A wrapping machine closes its film tube with a seam that hangs below the deck. Two pairs of like wheels grip this seam: the first pair pulls it cold, the second welds it. One wheel design is to serve all four places.

Heights are below the deck's upper face.

- Deck: 2 mm thick. The seam hangs down 20 mm.
- Upright shaft: 15 mm with a 5 mm key; shoulder at 36 mm, end at 6 mm. The wheel is fixed on it before both are let down through the heater. The axes of a pair are 80 mm apart and geared together; one of them is sprung and can give way.
- Heater in the hot pair: a ring that doesn't turn, bore 32 mm, outside 74 mm, top at 20.2 mm, up to 220 °C. Hot, it stands 0.13 mm nearer to the wheel. It must warm the wheel without touching it.
- Film: two plies of 30 to 60 microns. Each turn must draw 0.6% more than the 249.8 mm fed.
- Load: pressed together with up to 185 N; film pull about 60 N, to be tested.
- 137 rpm, all day.
- 1,200 a year.

The feed sets the diameter: 249.8 mm plus 0.6% is 251.2 mm a turn, so 79.96 mm across. At 80 mm centres two such rims leave 0.04 mm. Two plies of the thinnest film, 0.06 mm, already fill that, so the pressing force reaches the film. That is cold. At 200 °C a rim is 0.17 mm larger across: the welding pair has no gap left, and its sprung axis gives way. It then draws 0.8% more than is fed, and so misses the 0.6%. No single diameter gives 0.6% both cold and hot: either the welding pair's rims are turned 0.17 mm smaller, to 79.79 mm, and the wheel comes in two sizes, or the buyer must allow this pair 0.8%. The test of the film pull must be run hot to show whether the film bears it.

The rim is 15 mm high, from 5 to 20 mm below the deck's face. It clears the deck by 3 mm and runs over the heater with a gap of 0.2 mm cold and 0.07 mm hot, close enough to take its heat. Six grooves, 1.2 mm wide and 0.6 mm deep, leave 7.8 mm of rim in contact, so the same force presses nearly twice as hard.

The hub fills the 16 mm between rim and shaft shoulder. At 28 mm across it turns inside the heater with 2 mm all round, and its M5 set screw lies below the surface.

C45 stands the heat, and hard chrome protects the rim from wear and rust. Rim, grooves and bore are turned in one holding, because run-out would use up the 0.04 mm.

The part in CadQuery (millimetres):

```python
"""Fin wheel. z points up from the rim's underside, which lies 20 below the deck's upper face."""

import cadquery as cq

KEYS = {15: (5, 5, 3, 2.3, 16), 18: (6, 6, 3.5, 2.8, 20), 20: (6, 6, 3.5, 2.8, 20), 25: (8, 7, 4, 3.3, 20)}  # DIN 6885: width, height, depth in shaft, in hub, length


def keyway(diameter, start, end):
    width, _, _, depth, _ = KEYS[diameter]
    return cq.Workplane("XY", origin=(0, 0, start)).box(
        diameter / 2 + depth, width, end - start, centered=(False, True, False)
    )


def keyed_bore(body, diameter, start, end, screw_at, hub):
    """A bore with its keyway at +x, and an M5 set screw at +y."""
    bore = cq.Workplane("XY", origin=(0, 0, start)).circle(diameter / 2).extrude(end - start)
    screw = cq.Workplane("XZ", origin=(0, 0, screw_at)).circle(5 / 2).extrude(-(hub / 2 + 1))
    return body.cut(bore).cut(keyway(diameter, start, end)).cut(screw)


FIN_RADIUS = 40
FIN_FACE = 15
FIN_BORE = 15

rim = FIN_RADIUS - 0.02
grooves = [corner for k in range(6) for corner in ((rim, 1.9 + 2 * k), (rim - 0.6, 2.5 + 2 * k), (rim, 3.1 + 2 * k))]
wheel = (
    cq.Workplane("XZ")
    .polyline([(0, -16), (14, -16), (14, 0), (rim, 0), *grooves, (rim, FIN_FACE), (0, FIN_FACE)])
    .close()
    .revolve(360, (0, 0, 0), (0, 1, 0))
)

result = keyed_bore(wheel, FIN_BORE, -16, FIN_FACE, -8, 28)
```
